In the drone's 346 V distribution box, three conductors join battery leads, fuses, a contactor and motor controllers. I'd like one design for all three, so 180 a year.

Datum is the middle of the conductor, x along it. At each end, x = ±46, two cable lugs lie side by side at y = ±7; their palms are 12 mm wide with M6 screws. On the negative conductor each of these screws holds two lugs back to back, and the lower one's barrel hangs down past the conductor's end, from x = ±57. Three more M6 connections are at x = -24, 0 and 24, y = 7. On one of the three conductors, the connection at x = 0 is the contactor's own threaded terminal, and the conductor lies straight on it. Two M4 screws at x = ±24, y = -7 hold it to plastic feet. Nobody can reach below it with a spanner once it is in the box.

The room between box wall and barrier is 37 mm wide. Current is 75 A steady and 200 A for short peaks. Expect vibration and some damp.

All connections lie in one plane, so a flat bar does the job. I use copper, 112 x 32 x 2 mm, laser-cut and left bare: damp tarnishes its open faces, but hardly reaches the clamped contacts.

The width follows from the lugs. Two 12 mm palms at 14 mm spacing take 26 mm, which leaves 3 mm at each edge. The length stops 1 mm short of the barrels that hang down at the negative bar's ends. The narrowest copper is across the end holes: (32 - 2 x 8.7) x 2 = 29 mm². If the whole 75 A crossed there, it would be 2.6 A/mm², and 6.8 at the 200 A peak.

Seven holes are 8.7 mm, to take pressed-in M6 nuts. The screws then go in from above, and each joint is clamped metal to metal, with no plastic in it to creep. Two 4.5 mm holes take the feet's screws. Every bar has the full pattern, so one part serves all three places; unused holes simply stay empty. The hole over the contactor's terminal gets no nut either, as the nut's 4 mm body would hold the bar off its contact. There the screw passes through into the terminal, with a 12 mm washer under its head to span the 8.7 mm hole.

The part in CadQuery (millimetres):

```python
"""Busbar."""

import cadquery as cq

BOTH = (-1, 1)
CORNERS = [(end, side) for end in BOTH for side in BOTH]
BAR_SIZE = (112, 32, 2)
BAR_ROW = 7
LUG_X = 46
FUSE_X = 24
CLEARANCE = {3: 3.4, 4: 4.5, 5: 5.5, 6: 6.6, 8: 9}
CLINCH = {4: (5.4, 7.9, 2), 6: (8.7, 11, 4)}  # shank, body, height
BAR_LUGS = [(end * LUG_X, row) for end, row in CORNERS]
BAR_TAPS = [(x, 1) for x in (-FUSE_X, 0, FUSE_X)]
BAR_FEET = [(end * FUSE_X, -1) for end in BOTH]


def spots(holes):
    return [(x, row * BAR_ROW) for x, row in holes]


result = (
    cq.Workplane("XY")
    .box(*BAR_SIZE, centered=(True, True, False))
    .edges("|Z")
    .fillet(3)
    .faces(">Z")
    .workplane(origin=(0, 0, 0))
    .pushPoints(spots(BAR_LUGS + BAR_TAPS))
    .hole(CLINCH[6][0])
    .pushPoints(spots(BAR_FEET))
    .hole(CLEARANCE[4])
)
```
